An eye bolt at each end of a tracked robot takes the tow rope. It passes through a thin aluminium wall, which needs backing from inside.

Datum: the bolt's axis at the wall's inner face.
1. The wall is 4 mm thick and flat for 30 mm above the axis and well over that below.
2. The bolt is M16 with a 35 mm shank. A 1.5 mm sealing washer lies outside; a locking nut 19.6 mm high goes on inside.
3. The rope pulls straight out with up to 3,000 N.
4. At one of the two ends a running chain passes 67 mm to either side of the axis.
5. The place is dry and closed, and is reached only from above during assembly.
6. We need 120 a year.

Spreading 3,000 N over a 4 mm wall asks for a plate as wide as the chains allow. It reaches 62 mm to each side, which leaves 5 mm, and 22 mm up and down, which stays clear of the bend above.

If the wall presses evenly on it, each half carries 1,500 N at 31 mm from the hole's middle. Across the 18 mm hole an 8 mm plate then sees 46,500 / 277 = 168 MPa, under the roughly 190 MPa at which 5052-H32 yields. At 6 mm it would be 298 MPa. The bolt still reaches through its nut: 1.5 + 4 + 8 + 19.6 = 33.1 mm of its 35.

It is laser cut from sheet, with 8 mm corners. The same alloy family as the wall avoids corrosion between them, so it stays bare.

CAD program (CadQuery, mm):

```python
"""Tow plate."""

import cadquery as cq

CLEAR = {3: 3.4, 4: 4.5, 5: 5.5, 6: 6.6, 8: 9, 10: 11, 12: 13, 16: 18}
TOW_PLATE_T = 8

plate = (
    cq.Workplane("XY")
    .box(124, 44, TOW_PLATE_T, centered=(True, True, False))
    .edges("|Z")
    .fillet(8)
    .cut(cq.Workplane("XY").circle(CLEAR[16] / 2).extrude(TOW_PLATE_T))
)

result = plate
```
